What the player touches: the knob of a telegraph key on a guitar pedal, pressed by finger or shoe. It should look at home on an old Morse key.

Datum: the flat top of the lever, where the knob stands on a round eye 12 mm wide. One M4 screw comes up through the eye and reaches 7 mm above it. The knob must not work loose or show a screw on top.

It has to take 700 N down on its middle, 300 N down near its edge and 100 N from the side. Two small controls stand 20.5 mm to either side of its axis, lower than the lever; keep the knob within 32 mm diameter so that fingers reach them, and within 15 mm height. Dry indoor use, 2,000 pieces a year.

A disc on a stem is the classic shape, and it is quick to turn from bar: stem and thread first, then the top in a second chucking. I choose aluminium 6061-T6, anodised black, with the thread masked.

The disc is 29 mm across and 3 mm thick, with 1.2 mm radii at its rim for fingers. The stem is 11 mm wide, so it stands fully on the 12 mm eye, and the total height is 11.5 mm. A shoe on the edge presses about 7.8 mm outside the stem. Counting only an 11 mm wide strip of the disc, the stress is 300 x 7.8 / 16.5 = 142 MPa, well under the alloy's yield of about 240 MPa. A 1.2 mm fillet eases the corner between stem and disc.

The M4 thread is 8.2 mm deep in a 9.3 mm hole. The screw uses 7 mm of it, and 2.2 mm of metal closes the top. Threadlocker keeps it tight.

CAD program (FreeCAD, mm):

```python
"""Knob."""

import FreeCAD as App
import Part
from FreeCAD import Vector

PITCH = {3: 0.5, 4: 0.7, 8: 0.75, 12: 0.75}  # M8 and M12 are fine threads
KNOB_D, KNOB_T, KNOB_H, KNOB_EDGE, STEM_D = 29, 3, 11.5, 1.2, 11
KNOB_SCREW, KNOB_THREAD, KNOB_DRILL = 4, 8.2, 9.3


def blind_thread(size, thread, drill):
    bore = Part.makeCylinder(size / 2, thread)
    core = Part.makeCylinder((size - PITCH[size]) / 2, drill)
    return bore.fuse(core).removeSplitter()


head = Part.makeCylinder(KNOB_D / 2, KNOB_T, Vector(0, 0, KNOB_H - KNOB_T))
head = head.makeFillet(KNOB_EDGE, [e for e in head.Edges if isinstance(e.Curve, Part.Circle)])
stem = Part.makeCylinder(STEM_D / 2, KNOB_H - KNOB_T)

knob = head.fuse(stem).removeSplitter()
neck = [
    e
    for e in knob.Edges
    if isinstance(e.Curve, Part.Circle)
    and abs(e.Curve.Radius - STEM_D / 2) < 0.01
    and e.CenterOfMass.z > 1
]
result = knob.makeFillet(KNOB_EDGE, neck).cut(blind_thread(KNOB_SCREW, KNOB_THREAD, KNOB_DRILL))
Part.show(result)
```
